A powered arm lowers the lid of a pit furnace onto its seal, and may arrive a few millimetres to one side. An upright pin on the furnace's flange has to lead it home.

- Datum: the top face of a bracket 16 mm thick, with a 20.2 mm hole on the pin's axis. Below the bracket 84 mm is free.
- The lid has an ear of 304 stainless steel, 16 mm thick with a 26 mm hole. With the lid shut, the ear's underside is 10 mm above the datum. With the lid raised it is 430 mm above, and then swings away level.
- Catch a lid that is 5 mm off while it is still 120 mm from shut. Hold it within 1 mm over the last 20 mm.
- Side load at any height: 200 N, the most an operator pushes.
- The ear rubs on the pin at every batch, in hall air with traces of ammonia.
- 40 a year.

The pin has to catch a lid that is off centre, then centre it closely. So it is a long taper on a short cylinder, turned from 304 bar. It is passivated and left bare, because the ear would rub paint off. The ear is 304 too, and 304 galls when it rubs dry on itself. So the pin must be kept greased, with a molybdenum disulphide paste free of copper, which ammonia attacks.

The tip is 142 mm up and 15 mm across. In the 26 mm hole it catches an error of 5.5 mm, with the lid 132 mm from shut. The taper widens to 24 mm at a height of 35 mm. From there down the ear has 1 mm of play each side, over its last 25 mm of travel.

A collar, 34 mm across and 6 mm high, seats on the bracket and stays 4 mm below the shut ear. The M20 stud under it is 55 mm long, enough for the bracket and two nuts locked together: 16 + 2 × 18 = 52 mm. A pin that is round all over would turn with the first nut as it is tightened. So the collar has two flats 30 mm across, for the same size of spanner as the nuts.

If 200 N acts at the tip and the thread's 16.9 mm core takes it all, the stress is 200 × 142 / 474 = 60 MPa, which 304 carries easily.

The part in build123d (millimetres):

```python
"""Guide pin."""

from build123d import *

GUIDE_PIN_D = 24
GUIDE_PIN_TIP = 15
GUIDE_PIN_H = 142
GUIDE_PIN_STUD = 55
GUIDE_PIN_COLLAR = (34, 6)
GUIDE_PIN_FLATS = 30  # across, as on the M20 nuts
GUIDE_PIN_THREAD = 20
STANDING = (Align.CENTER, Align.CENTER, Align.MIN)


def boss(d, z0, z1, *places, mode=Mode.ADD):
    with Locations(*[place * Pos(0, 0, z0) for place in places or [Location()]]):
        Cylinder(d / 2, z1 - z0, align=STANDING, mode=mode)


def turn(*points, mode=Mode.ADD):
    """Revolves a half section of (radius, z) points about z."""
    with BuildSketch(Plane.XZ) as half:
        Polygon(*points, align=None)
    revolve(half.sketch, Axis.Z, mode=mode)


def lead_in(size, *rims):
    """Chamfers round edges about z, each given as (diameter, height)."""
    rounds = edges().filter_by(GeomType.CIRCLE)
    chamfer([edge for edge in rounds for d, z in rims if abs(2 * edge.radius - d) + (edge.arc_center - Vector(0, 0, z)).length < 0.005], size)


with BuildPart() as part:
    turn((0, 0), (GUIDE_PIN_D / 2, 0), (GUIDE_PIN_D / 2, 35), (GUIDE_PIN_TIP / 2, GUIDE_PIN_H), (0, GUIDE_PIN_H))
    fillet(part.edges().sort_by(Axis.Z)[-1], 3)
    boss(GUIDE_PIN_COLLAR[0], 0, GUIDE_PIN_COLLAR[1])
    with Locations(*[(0, side * GUIDE_PIN_COLLAR[0] / 2, 0) for side in (-1, 1)]):  # flats, to hold the pin while its nuts are tightened
        Box(GUIDE_PIN_COLLAR[0], GUIDE_PIN_COLLAR[0] - GUIDE_PIN_FLATS, GUIDE_PIN_COLLAR[1], align=STANDING, mode=Mode.SUBTRACT)
    boss(GUIDE_PIN_THREAD, -GUIDE_PIN_STUD, 0)
    lead_in(2, (GUIDE_PIN_THREAD, -GUIDE_PIN_STUD))

result = part.part
```
